Thin-walled freezer cabinets and doors need solid thread behind their 1 mm steel skins, where latch, keeper and base are screwed on; each freezer has seven such places, which makes 10,500 pieces a year. Every piece lies flat inside the skin, takes two M8 screws 30 mm apart, and is then buried in foam and cannot be reached again. The lower latch place takes up to 2,600 N along the skin, the keeper's 1,300 N and 230 N straight out on each screw; at the keeper a 15 mm post head, in a 17 mm hole 23 mm to one side of the screws' line, must also be backed, and over all seven places the neighbours leave 62 mm along the screws' line and 102 mm across it, centred on the pair.

One plain plate serves all seven places, so it has to fit the tightest of them and carry the load of the worst. It is 60 × 100 × 8 mm, sawn from 60 × 8 mm flat bar of S235, which leaves only the two holes to drill and tap.

The 8 mm thickness gives each M8 screw a full diameter of thread. At 230 N the thread sees 230/(π × 6.6 × 8) ≈ 1.4 MPa.

The plate reaches 50 mm to each side of the screws' line. That covers the post's hole, whose far edge is 31.5 mm out, and leaves at least 5,600 mm² to glue to the skin: 2,600/5,600 ≈ 0.46 MPa on average. The face stays flat for the same reason.

Nobody can replace a rusted thread behind the foam, so the plate is zinc plated. It is tumbled first to take off the saw's burrs.

The part in CadQuery (millimetres):

```python
"""Backing."""

import cadquery as cq

BACKING = (60, 100, 8)
BOLT_PITCH = 30
BOTH = (-1, 1)

PAIR = [(s * BOLT_PITCH / 2, 0) for s in BOTH]

result = (
    cq.Workplane("XY")
    .box(*BACKING, centered=(True, True, False))
    .faces(">Z")
    .workplane(origin=(0, 0, 0))
    .pushPoints(PAIR)
    .hole(8)
)
```
